This cover closes two air cylinders, lets the air in and carries the end stops of a rotary table. Datum: joint face; x from the centre, y up from the machine's mounting face, z outward.

Cylinders of 21 mm lie at (±16.5, 18), 3 mm galleries at (±24.5, 32). Each side's port feeds its cylinder and gallery together. One moulded gasket per side, 1.8 mm over its beads, reaches 2.5 mm outside both openings and wants 1.4 mm of depth.

Ports: G1/8 studs, 6 mm of thread, in line with the galleries; M5 side ports at y 33.5, z 7. Stop bolts M10 x 1 at (±14, 15.5), each tipped with an 8.5 mm soft pad that bulges when hit. On the outer face a lock nut presses an 18 mm washer with a rubber lip round each bolt, which seals its thread and needs a flat face. M5 cap screws at (±12, 34.5) and (±26.6, 4.6); 3 mm dowels at (±10.5, 3.2). Switches of 4 mm slide past at x ±32.8, y 10.5 and 25.5.

Load: 10 bar, plus 880 N on a stop. Thickness up to 15 mm. Yearly need: 5,000.

Notches, pockets and air ways on two faces suit die casting in A380, and 5,000 a year carries the die. Outer walls have 1.5 degrees of draft, cores 3 degrees.

The cover is 13 mm thick. Screw heads sit in notches 5.5 mm deep, 0.5 mm below the outer face. Round each stop bolt the metal is cored 8.5 mm deep from the joint face, which leaves a boss for the thread. That thread is 10.6 mm long and ends at an 11 mm pocket, where the pad can bulge.

A cast channel, 3 mm deep from the joint face, leads each port into its cylinder inside the gasket's bead, so it needs no seal of its own. The port drilling stops at 9 mm and goes on as 3 mm into the gallery. The M5 side hole breaks into the same port.

Joint face, gasket seats, dowel holes and threads are machined. The lower edge stays 0.3 mm above the mounting face, so only the body bears on the machine.

The model, in CadQuery:

```python
"""Port cover."""

from math import acos, atan2, cos, degrees, dist, hypot, radians, sin, sqrt
import cadquery as cq

M5 = (5, 0.8, 4.2)
M10_FINE = (10, 1, 9)
G_EIGHTH = (9.728, 0.907, 8.8)
M5_CLEAR = 5.5
EDGE = 0.3
PIN_PLAY = 0.1
REAM_STOCK, REAM_RUN_OUT = 0.2, 0.6
WIDTH = 70
HEIGHT = 40
COVER_T = 13
SWITCH_ZS = (10.5, 25.5)
BORE_D, BORE_Y, BORE_Z = 21, 16.5, 18
PORT_Y, PORT_Z, PORT_DEPTH = 24.5, 32, 9  # in the end face above the bolts
PORT_THREAD_DEPTH = 6  # for ISO 16030 studs, which seal on the face; the side port stays open under a plug
GALLERY_D = 3  # runs through the body in line with each port
BORES = [(side * BORE_Y, BORE_Z) for side in (-1, 1)]
PORTS = [(side * PORT_Y, PORT_Z) for side in (-1, 1)]
DRAFT, CORE_DRAFT, CORE_R, FACE_STOCK = 1.5, 3, 0.55, 0.5
COVER_CORNER_R, COVER_EDGE_R = 1.1, 0.6
COVER_LIFT = 0.3  # the covers and their screws' heads stay above the body's mounting face
SWITCH_NOTCH_W, SWITCH_NOTCH_DEPTH = 5.6, 4.5  # a switch slides through into its slot
TOP_SCREWS, TOP_NOTCH_W = [(side * 12, 34.5) for side in (-1, 1)], 11
FOOT_SCREWS, FOOT_NOTCH_W = [(side * 26.6, COVER_LIFT + 4.3) for side in (-1, 1)], 10
COVER_SCREWS = TOP_SCREWS + FOOT_SCREWS
NOTCH_DEPTH = 5.5
COVER_PINS = [(side * 10.5, 3.2) for side in (-1, 1)]
COVER_PIN_D = 3
COVER_PIN_DEPTH = 4.5
PLUG_OUT, PLUG_Z, PLUG_SEAT_Y, PLUG_SEAT_D = 7, 33.5, 34.6, 9
PLUG_THREAD_DEPTH, PLUG_HOLE_DEPTH = 5.2, 8  # for ISO 16030 M5 studs; the thread stops short of the end port's
GASKET_SEAT = 1.4
GASKET_LAND = 2.5
GASKET_PLAY = 0.2
CHANNEL_W, CHANNEL_DEPTH, FEED_DEPTH = 3.4, 8.5, 3
FEED_END = (21, 25.5)  # where a port's channel opens into its near chamber
WAIST_W, WAIST_WALL, WAIST_R = 14, 2.5, 1.5  # coring between the port gaskets
NOTCH_WALL = 2  # between that coring and the top screws' notches
CRESCENT_R, CRESCENT_ANGLE = 8.8, 210  # coring round each bolt's boss
FOOT_CORINGS = [[(side * 9.5, 3.8), (side * 17.5, 3.8)] for side in (-1, 1)]  # in the outer face, under the bolts
BOLT_Y = 14
BOLT_Z = 15.5
PAD_ROOM_D, PAD_ROOM_DEPTH = 11, 2.4  # room in the cover for the head to bulge
BOLTS = [(side * BOLT_Y, BOLT_Z) for side in (-1, 1)]
UNDERSIDE = cq.Plane(origin=(0, 0, 0), xDir=(1, 0, 0), normal=(0, 0, -1))
PLUG_SEATS = [
    cq.Plane(origin=(side * PLUG_SEAT_Y, PLUG_Z, PLUG_OUT), xDir=(0, 0, 1), normal=(side, 0, 0)) for side in (1, -1)
]


def polar(center, radius, angle):
    """The point at an angle and distance from a centre."""
    return center[0] + radius * cos(radians(angle)), center[1] + radius * sin(radians(angle))


def cover_outline():
    return (
        cq.Sketch()
        .push([(0, (HEIGHT + COVER_LIFT) / 2)])
        .rect(WIDTH, HEIGHT - COVER_LIFT)
        .push([(side * WIDTH / 2, z) for side in (-1, 1) for z in SWITCH_ZS])
        .slot(2 * SWITCH_NOTCH_DEPTH - SWITCH_NOTCH_W, SWITCH_NOTCH_W, mode="s")
        .reset()
        .vertices("<X or >X")
        .fillet(COVER_CORNER_R)
        .reset()
    )


def teardrop(margin, side=1):
    """The outline that runs round one bore and its gallery, margin away from both."""
    big, small = (side * BORE_Y, BORE_Z), (side * PORT_Y, PORT_Z)
    big_r, small_r = BORE_D / 2 + margin, GALLERY_D / 2 + margin
    dx, dy = small[0] - big[0], small[1] - big[1]
    way = degrees(atan2(dy, dx))
    spread = degrees(acos((big_r - small_r) / hypot(dx, dy)))
    left, right = way + spread, way - spread
    return (
        cq.Workplane("XY")
        .moveTo(*polar(big, big_r, left))
        .threePointArc(polar(big, big_r, way + 180), polar(big, big_r, right))
        .lineTo(*polar(small, small_r, right))
        .threePointArc(polar(small, small_r, way), polar(small, small_r, left))
        .close()
    )


def channel(points, width):
    (x1, y1), (x2, y2) = points
    return (
        cq.Workplane("XY")
        .pushPoints([((x1 + x2) / 2, (y1 + y2) / 2)])
        .slot2D(dist(*points) + width, width, degrees(atan2(y2 - y1, x2 - x1)))
    )


def crescent(center, middle):
    """A round-ended arc of channel about a bore's centre, its middle at the given angle."""
    start, end = middle - CRESCENT_ANGLE / 2, middle + CRESCENT_ANGLE / 2
    inner, outer = CRESCENT_R - CHANNEL_W / 2, CRESCENT_R + CHANNEL_W / 2
    start_tip = polar(polar(center, CRESCENT_R, start), CHANNEL_W / 2, start - 90)
    end_tip = polar(polar(center, CRESCENT_R, end), CHANNEL_W / 2, end + 90)
    return (
        cq.Workplane("XY")
        .moveTo(*polar(center, outer, start))
        .threePointArc(polar(center, outer, middle), polar(center, outer, end))
        .threePointArc(end_tip, polar(center, inner, end))
        .threePointArc(polar(center, inner, middle), polar(center, inner, start))
        .threePointArc(start_tip, polar(center, outer, start))
        .close()
    )


def waist():
    radius = BORE_Y - CHANNEL_W / 2
    foot_x, top_x = WAIST_W / 2, TOP_SCREWS[1][0] - TOP_NOTCH_W / 2 - NOTCH_WALL
    foot_y = BORE_Z - sqrt(radius**2 - (BORE_Y - foot_x) ** 2)
    top_y = BORE_Z + sqrt(radius**2 - (BORE_Y - top_x) ** 2)
    outline = (
        cq.Workplane("XY")
        .moveTo(-foot_x, foot_y)
        .lineTo(-foot_x, WAIST_WALL)
        .lineTo(foot_x, WAIST_WALL)
        .lineTo(foot_x, foot_y)
        .threePointArc((BORE_Y - radius, BORE_Z), (top_x, top_y))
        .lineTo(top_x, HEIGHT - WAIST_WALL)
        .lineTo(-top_x, HEIGHT - WAIST_WALL)
        .lineTo(-top_x, top_y)
        .threePointArc((radius - BORE_Y, BORE_Z), (-foot_x, foot_y))
        .close()
    )
    rounded = cq.Sketch().face(outline.val()).vertices().fillet(WAIST_R).reset()
    return cq.Workplane("XY").placeSketch(rounded)


def core(outline, depth):
    """What a tapered, round-edged core of the die leaves hollow, from z = 0 up."""
    return outline.extrude(depth, taper=CORE_DRAFT).faces(">Z").edges().fillet(CORE_R)


def cover_casting(cored, pockets=()):
    """A cover as it leaves the die, with stock on its joint face; cored lists the outline and depth of each hollow in that face,
    pockets the outlines of those in the outer face."""
    notches = (
        cq.Workplane("XY")
        .pushPoints([(x, y + TOP_NOTCH_W / 2) for x, y in TOP_SCREWS])
        .slot2D(2 * TOP_NOTCH_W, TOP_NOTCH_W, 90)
        .pushPoints([(x, y - FOOT_NOTCH_W / 2) for x, y in FOOT_SCREWS])
        .slot2D(2 * FOOT_NOTCH_W, FOOT_NOTCH_W, 90)
    )
    hollows = [core(outline, depth + FACE_STOCK).translate((0, 0, -FACE_STOCK)) for outline, depth in cored]
    hollows += [
        core(outline, NOTCH_DEPTH).rotate((0, 0, 0), (0, 1, 0), 180).translate((0, 0, COVER_T))
        for outline in (notches, *pockets)
    ]
    casting = (
        cq.Workplane("XY", origin=(0, 0, -FACE_STOCK))
        .placeSketch(cover_outline())
        .extrude(COVER_T + FACE_STOCK, taper=DRAFT)
        .faces(">Z")
        .edges()
        .fillet(COVER_EDGE_R)
    )
    for hollow in hollows:
        casting = casting.cut(hollow)
    return casting


def port_cover_casting():
    away = [degrees(atan2(bore[1] - bolt[1], bore[0] - bolt[0])) for bore, bolt in zip(BORES, BOLTS)]
    crescents = [(crescent(bore, middle), CHANNEL_DEPTH) for bore, middle in zip(BORES, away)]
    feeds = [(channel([(side * PORT_Y, PORT_Z), (side * FEED_END[0], FEED_END[1])], CHANNEL_W), FEED_DEPTH) for side in (-1, 1)]
    pockets = [channel(path, CHANNEL_W) for path in FOOT_CORINGS]
    return cover_casting([(waist(), CHANNEL_DEPTH), *crescents, *feeds], pockets)


def cover_joint_face(cover):
    """Faces the cover and gives it the holes for its screws and dowels."""
    pin_d = COVER_PIN_D + PIN_PLAY
    pins = [(x, -y) for x, y in COVER_PINS]
    return (
        cover.cut(cq.Workplane("XY").rect(2 * WIDTH, 3 * HEIGHT).extrude(-2 * FACE_STOCK))
        .copyWorkplane(cq.Workplane("XY", origin=(0, 0, COVER_T)))
        .pushPoints(COVER_SCREWS)
        .hole(M5_CLEAR)
        .copyWorkplane(cq.Workplane(UNDERSIDE))
        .pushPoints(pins)
        .cskHole(pin_d, pin_d + 2 * EDGE, 90, COVER_PIN_DEPTH)
        .pushPoints(pins)
        .hole(round(pin_d - REAM_STOCK, 1), COVER_PIN_DEPTH + REAM_RUN_OUT)
    )


cover = cover_joint_face(port_cover_casting())
for side in (-1, 1):
    cover = cover.cut(teardrop(GASKET_LAND + GASKET_PLAY, side).extrude(GASKET_SEAT))
cover = (
    cover.cut(cq.Workplane("XY").pushPoints(BOLTS).circle(PAD_ROOM_D / 2).extrude(PAD_ROOM_DEPTH))
    .copyWorkplane(cq.Workplane("XY", origin=(0, 0, COVER_T)))
    .pushPoints(BOLTS)
    .cskHole(M10_FINE[0], M10_FINE[0] + 2 * EDGE, 90)
    .pushPoints(PORTS)
    .cskHole(G_EIGHTH[0], G_EIGHTH[0] + 2 * EDGE, 90, PORT_THREAD_DEPTH)
    .pushPoints(PORTS)
    .hole(G_EIGHTH[2], PORT_DEPTH)
    .pushPoints(PORTS)
    .hole(GALLERY_D)
)
for seat in PLUG_SEATS:
    cover = (
        cover.cut(cq.Workplane(seat).circle(PLUG_SEAT_D / 2).extrude(WIDTH / 2 - PLUG_SEAT_Y))
        .copyWorkplane(cq.Workplane(seat))
        .pushPoints([(0, 0)])
        .cskHole(M5[0], M5[0] + 2 * EDGE, 90, PLUG_THREAD_DEPTH)
        .pushPoints([(0, 0)])
        .hole(M5[2], PLUG_HOLE_DEPTH)
    )

result = cover
```
